The last joint block of a packing robot. It pitches in a fork and carries the drive that turns the tool. Datum: where the pitch axis (Z) crosses the tool axis (X).

- Fork: inner faces at Z +42 and −42, with a 67 mm round pad for the pitch reducer at Z +40; root 72 mm behind the pitch axis; swing ±120°.
- Pitch reducer: face at Z +40, flange 90 mm across with its seat 10 mm below that face, pilot 74, six M3 on 82. Its back reaches Z +19.5.
- Support bearing 30 × 42 × 7 on the other side, between Z −39 and −32.
- Tool drive: spigot 54, 3 mm long, with its shoulder at X 54; eight M3 on 68. Its motor has a 40 mm square flange, 52.5 mm over the rounded corners, between X 46 and 51, and a 37 mm frame whose 34 mm encoder cap reaches back to X −39.
- Motor leads leave through the support bearing; an M4 earth screw is needed.
- Setting pins: 6 mm, 33 mm from the pitch axis; 4 mm, at X 39.
- Peak torque 56 N m in pitch, 34 N m at the tool.
- 600 a year, dry hall.

Two bores cross inside a block that must be light, because it rides at the arm's end. I sand cast it in A356-T6 round one core, which forms the motor's room and both cross bores, and then machine the seats from four sides.

The hub is a 99 mm drum, 78 mm wide, so it runs 3 mm clear of both cheeks; the pad stands opposite its 91 mm mouth and misses the rim. Draft of 1.2° to both sides leaves about 3 mm of wall round the reducer's flange at the mouth. The torque goes in deeper, through six M3: at 3 kN each they hold 6 × 3 × 0.15 × 41 mm = 111 N m by friction, twice the peak.

The nose is 76 mm across, which gives the eight screws on 68 mm a thick ring to bite in. The 54 mm bore runs back to X 41 and takes the motor's flange. Behind it the motor's room is 49 mm wide and opens out round the pitch axis, so the leads can turn toward the bearing. The earth screw has a boss there with a bare seat. The rear edge is rounded and stays well clear of the fork's root.

CAD program (CadQuery, mm):

```python
"""Wrist housing."""

import math
import cadquery as cq

HUB_DRAFT = 1.2  # degrees
HUB, HUB_D = 39, 99
WRIST_NOSE = 54
WRIST_NOSE_D = 76
ORIGIN_D, J6_ORIGIN_D = 6, 4
J5_ORIGIN_R = 33
J6_ORIGIN_X = 39
CASE_SEAT = 30
BEARING_6806 = (30, 42, 7)
PRESS = 0.02  # interference of the bearing's outer ring, which shoulders also shut in
LEAD = 0.5  # lead-in chamfer
WRIST_BOND = (13, -23.5, -27)
PITCH = {3: 0.5, 4: 0.7}


def barrel(d, half, edge):
    """A joint's hub: a drum with draft to both sides of the parting, and round edges."""
    small = d - 2 * half * math.tan(math.radians(HUB_DRAFT))
    return (
        cq.Workplane("XZ")
        .polyline([(0, -half), (small / 2, -half), (d / 2, 0), (small / 2, half), (0, half)])
        .close()
        .revolve(360, (0, 0, 0), (0, 1, 0))
        .faces("|Z")
        .edges()
        .fillet(edge)
    )


def stepped(places, d, depth, end_d, end):
    """Blind holes with a narrower end."""
    wide = places.circle(d / 2).extrude(-depth)
    narrow = places.circle(end_d / 2).extrude(-depth - end)
    return wide.union(narrow)


def taps(places, m, depth):
    return stepped(places, m, depth, m - PITCH[m], 2.5 * PITCH[m])


def origin_hole(places, d, depth):
    return stepped(places, d, depth, d - 0.2, 1)


# skin
shell = (
    cq.Workplane("XY")
    .polyline([
        (-54, 0),
        (WRIST_NOSE + 4, 0),
        (WRIST_NOSE + 4, WRIST_NOSE_D / 2),
        (10, WRIST_NOSE_D / 2 - 1),
        (-52, 31),
    ])
    .close()
    .revolve(360, (0, 0, 0), (1, 0, 0))
    .edges("%CIRCLE")
    .edges("<X")
    .fillet(12)
)
skin = shell.union(barrel(HUB_D, HUB, 0.8))
nose = cq.Workplane("YZ", origin=(WRIST_NOSE, 0, 0)).rect(80, 80).extrude(9)

# The motor's room, with the adapter pilot at the nose
motor_room = (
    cq.Workplane("XY")
    .polyline([
        (-44, 0),
        (-44, 20),
        (-38, 24.5),
        (41, 24.5),
        (41, 27),
        (WRIST_NOSE - LEAD, 27),
        (WRIST_NOSE, 27 + LEAD),
        (WRIST_NOSE, 0),
    ])
    .close()
    .revolve(360, (0, 0, 0), (1, 0, 0))
)
hub_room = barrel(80, 22, 6).translate((0, 0, -5))

# The hub takes the reducer's case from the near side and the support bearing
# from the far side, both true to the datum bore.
bearing_r = (BEARING_6806[1] - PRESS) / 2
datum_r = (BEARING_6806[1] - 5) / 2
hub_bores = (
    cq.Workplane("XZ")
    .polyline([
        (0, HUB),
        (45.5, HUB),
        (45.5, CASE_SEAT),
        (37 + LEAD, CASE_SEAT),
        (37, CASE_SEAT - LEAD),
        (37, CASE_SEAT - 8.5),
        (34.5, CASE_SEAT - 8.5),
        (34.5, 5),
        (datum_r, 5),
        (datum_r, BEARING_6806[2] - HUB),
        (bearing_r, BEARING_6806[2] - HUB),
        (bearing_r, LEAD - HUB),
        (bearing_r + LEAD, -HUB),
        (0, -HUB),
    ])
    .close()
    .revolve(360, (0, 0, 0), (0, 1, 0))
)

case_screws = taps(
    cq.Workplane("XY", origin=(0, 0, CASE_SEAT)).polarArray(41, 30, 360, 6), 3, 6
)
flange_drive_screws = taps(
    cq.Workplane("YZ", origin=(WRIST_NOSE, 0, 0)).polarArray(34, 22.5, 360, 8), 3, 7
)
bond_screw = taps(cq.Workplane("XY", origin=WRIST_BOND), 4, 8)
j5_origin = origin_hole(
    cq.Workplane(cq.Plane((0, -J5_ORIGIN_R, -HUB), (1, 0, 0), (0, 0, -1))), ORIGIN_D, 7
)
j6_origin = origin_hole(
    cq.Workplane("XZ", origin=(J6_ORIGIN_X, -WRIST_NOSE_D / 2, 0)), J6_ORIGIN_D, 6
)

result = (
    skin.cut(nose)
    .cut(motor_room)
    .cut(hub_room)
    .cut(hub_bores)
    .cut(case_screws)
    .cut(flange_drive_screws)
    .cut(bond_screw)
    .cut(j5_origin)
    .cut(j6_origin)
)
```
